- Closes the rear of a 32 mm air cylinder and carries its rear end stop. Datum: the plate's inner face; distances run outward.
- The housing's seat is 33 mm across. From 0.6 mm outward of the datum it narrows inward at 20° to the axis and stops the plate.
- A bore circlip holds the outer face at 3.7 mm.
- Seal: O-ring 30 × 1.5 mm, against the seat.
- End stop: rubber ring, 27 mm outside, 17 mm inside, 2 mm thick. Its foot is undercut at 30° over 0.8 mm. It must snap in without glue and stand 1 mm into the cylinder.
- With the rod in, a 9.5 mm screw head on the piston comes within 0.15 mm of the datum, and the rubber may give 0.3 mm more.
- Air at 1.5 MPa proof, 1.28 kN in all.
- Yearly need: 12,000.

The plate is a plain disc with features on one axis, so it is turned from 6061-T6 bar and anodised. It is 32.92 mm across before coating, and a 0.6 mm long cone on its inner edge meets the seat's cone.

One recess, 1 mm deep, does two jobs. Its edge undercuts from 25.8 mm at the mouth to 26.7 mm at the floor, which grips the rubber ring's foot with 0.3 mm of interference. Its open middle gives the screw head 1.15 mm of room; a flat face would be struck once the rubber gave way.

The O-ring groove is 30.6 mm at its floor and 1.85 mm wide, and squeezes the cord by about a fifth.

Under the recess 2.7 mm of metal remains. As a simply supported disc it sees 1.24 × 1.5 × 16.5²/2.7² ≈ 70 MPa at proof pressure, a quarter of yield.

The model, in CadQuery:

```python
"""Rear plate. z = 0 is its inner face; the cone lies in the rear seat, the outer face on the circlip."""

import math
import cadquery as cq

ORING_SQUEEZE = 0.2
SEAT = 33
SEAT_PLAY = 0.08  # of the plate across its seat, before anodising
SEAT_CONE_ANGLE = 20
SEAT_CONE_SLOPE = math.tan(math.radians(SEAT_CONE_ANGLE))
FLANGE = SEAT - SEAT_PLAY
FLANGE_THICKNESS = 3.7
FLANGE_CHAMFER = 0.2
FLANGE_CONE_LENGTH = 0.6
FLANGE_CONE_END = FLANGE - 2 * FLANGE_CONE_LENGTH * SEAT_CONE_SLOPE
ORING_CORD = 1.5
ORING_GLAND = ORING_CORD * (1 - ORING_SQUEEZE)
ORING_GROOVE = SEAT - 2 * ORING_GLAND
ORING_GROOVE_WIDTH = 1.85
ORING_LAND = 0.9  # between the groove and the plate's inner face
BUMPER_OUTSIDE = 27
BUMPER_SEAT = 1
BUMPER_GRIP = 0.3  # interference in its recess
DOVETAIL_ANGLE = 30
DOVETAIL_HEIGHT = 0.8
DOVETAIL_RADIUS = 0.2
DOVETAIL_BARB = DOVETAIL_HEIGHT * math.tan(math.radians(DOVETAIL_ANGLE))
RECESS_FLOOR = BUMPER_OUTSIDE - BUMPER_GRIP
RECESS_MOUTH = RECESS_FLOOR - 2 * DOVETAIL_BARB

oring_groove = (
    cq.Workplane("XY", origin=(0, 0, ORING_LAND))
    .circle(SEAT / 2)
    .circle(ORING_GROOVE / 2)
    .extrude(ORING_GROOVE_WIDTH)
)

# dovetailed recess for the bumper
recess = (
    cq.Workplane("XZ")
    .polyline([
        (0, 0),
        (RECESS_MOUTH / 2, 0),
        (RECESS_MOUTH / 2, BUMPER_SEAT - DOVETAIL_HEIGHT),
        (RECESS_FLOOR / 2, BUMPER_SEAT),
        (0, BUMPER_SEAT),
    ])
    .close()
    .revolve(360, (0, 0, 0), (0, 1, 0))
    .faces(">Z").edges().fillet(DOVETAIL_RADIUS)
)

plate = (
    cq.Workplane("XZ")
    .polyline([
        (0, 0),
        (FLANGE_CONE_END / 2, 0),
        (FLANGE / 2, FLANGE_CONE_LENGTH),
        (FLANGE / 2, FLANGE_THICKNESS),
        (0, FLANGE_THICKNESS),
    ])
    .close()
    .revolve(360, (0, 0, 0), (0, 1, 0))
    .faces(">Z").edges().chamfer(FLANGE_CHAMFER)
    .cut(recess)
    .cut(oring_groove)
)

result = plate
```
